Two folding blades turn on the upright pins of a drone's propeller hub. Something must close the pins at the top, keep the blades on, and help the pins against the blades' pull.

- Pins: 3.94 mm across, 12.6 mm apart, each with an M2 thread down its middle. Their tops are level with a post between them.
- Under the part, round each pin, lies a curved spring washer 7 mm across, 0.75 mm high when free. It has 0.5 mm of room above the blade, and presses with 6 N.
- Each blade pulls outward with up to 180 N at 7,000 rpm. Assume that this part may have to carry all of it.
- It spins with the rotor, so it must be symmetrical and light.
- Rain and dust.
- 4,000 a year.

A flat bar across both pins does all three jobs: it ties them together, covers the blades' roots and gives the spring washers a face to press on. Laser cutting from 2 mm sheet suits it; the screw holes are then drilled and countersunk. 6061-T6 keeps it light.

The bar is 20 x 7 mm with rounded corners. Its width equals the washers' diameter, so they bear across their full width.

The weakest section is at the 3 mm hole in the middle: (7 - 3) x 2 = 8 mm². All of the 180 N there gives 23 MPa, far below the yield of about 240.

The countersinks centre the bar on the two threads, and leave the top flat. They are 1.15 mm deep, so 0.85 mm of straight hole remains under each head.

The part in CadQuery (millimetres):

```python
"""Propeller strap."""

import cadquery as cq

CLEAR = {1.6: 1.8, 2: 2.2, 2.2: 2.4, 2.5: 2.7}  # M2 and M2.5 are ISO 273 fine
SINK_D = 4.5  # ISO 10642 M2
BLADE_PIVOT = 6.3
STRAP_SIZE, STRAP_T = (20, 7), 2

BLADE_SPOTS = [(s * BLADE_PIVOT, 0) for s in (1, -1)]

strap = (
    cq.Workplane("XY")
    .box(*STRAP_SIZE, STRAP_T, centered=(True, True, False))
    .edges("|Z")
    .fillet(3.2)
    .faces(">Z")
    .workplane()
    .hole(3)
    .faces(">Z")
    .workplane()
    .pushPoints(BLADE_SPOTS)
    .cskHole(CLEAR[2], SINK_D, 90)
)

result = strap
```
